An air cylinder is held by its threaded nose in a bracket, and this nut clamps it there.
- Nose: M22 x 1.5, 22 mm long from the mounting shoulder, with the first 3 mm plain.
- Bracket: 4 to 10 mm thick, between shoulder and nut.
- Load along the axis: 491 N steady, with end-of-stroke blows of up to 3 kN.
- Cylinders stand side by side at 42 mm pitch, each with its nut.
- It must turn with an ordinary spanner and work either way round.
- Damp cleaning, indoors.
- One per cylinder, 20,000 a year.

With the thickest bracket, 12 mm of nose is left. I make the nut 10 mm thick, so it sits fully on the thread. After the 0.5 mm countersinks it has 9 mm of thread, or six turns.

Across flats it is 32 mm, a common spanner size, with 5 mm of metal outside the thread. The corners are chamfered to 36.4 mm, which leaves 5.6 mm to the next nut in the row. A spanner won't pass through that, so the nuts are tightened one cylinder at a time. The bearing face is about 370 mm², so a 3 kN blow presses on the bracket with 8 MPa.

A plain hexagon in these numbers suits cold heading. C10C flows well in the dies, the hole is pierced and tapped, and nickel plating handles the damp. Both faces have the same chamfer and countersink.

The model, in build123d:

```python
"""Mounting nut."""

import math
from build123d import *

MOUNT_D = 22
MOUNT_NUT_FLATS, MOUNT_NUT_CORNERS, MOUNT_NUT_T = 32, 36.4, 10
NUT_CHAMFER_ANGLE = 30
NUT_FACE_INSET = 0.2  # the chamfer begins this far inside the flats
NUT_SINK = 0.5


def tan(degrees):
    return math.tan(math.radians(degrees))


def half_section(points):
    """A section to revolve about Z, from (diameter, z) points."""
    with BuildSketch(Plane.XZ) as section:
        with BuildLine():
            Polyline([(d / 2, z) for d, z in points], close=True)
        make_face()
    return section.sketch


def hexagon(flats, z, corner=0):
    """A hexagon across Z, with a corner toward +X."""
    with BuildSketch(Plane.XY.offset(z)) as outline:
        RegularPolygon(flats / 2, 6, major_radius=False)
        if corner:
            fillet(outline.vertices(), corner)
    return outline.sketch


def nut_outline(flats, corners, thickness):
    """The double-chamfered outside of a nut, from one face to the other."""
    face_d = flats - 2 * NUT_FACE_INSET
    drop = (corners - face_d) / 2 * tan(NUT_CHAMFER_ANGLE)
    return [(face_d, 0), (corners, drop), (corners, thickness - drop), (face_d, thickness)]


thread_d = MOUNT_D
flats = MOUNT_NUT_FLATS
corners = MOUNT_NUT_CORNERS
thickness = MOUNT_NUT_T

sink_d = thread_d + 2 * NUT_SINK
with BuildPart() as nut:
    revolve(half_section([
        (thread_d, NUT_SINK), (sink_d, 0), *nut_outline(flats, corners, thickness), (sink_d, thickness), (thread_d, thickness - NUT_SINK),
    ]), Axis.Z)
    extrude(hexagon(flats, 0), amount=thickness, mode=Mode.INTERSECT)

result = nut.part
```
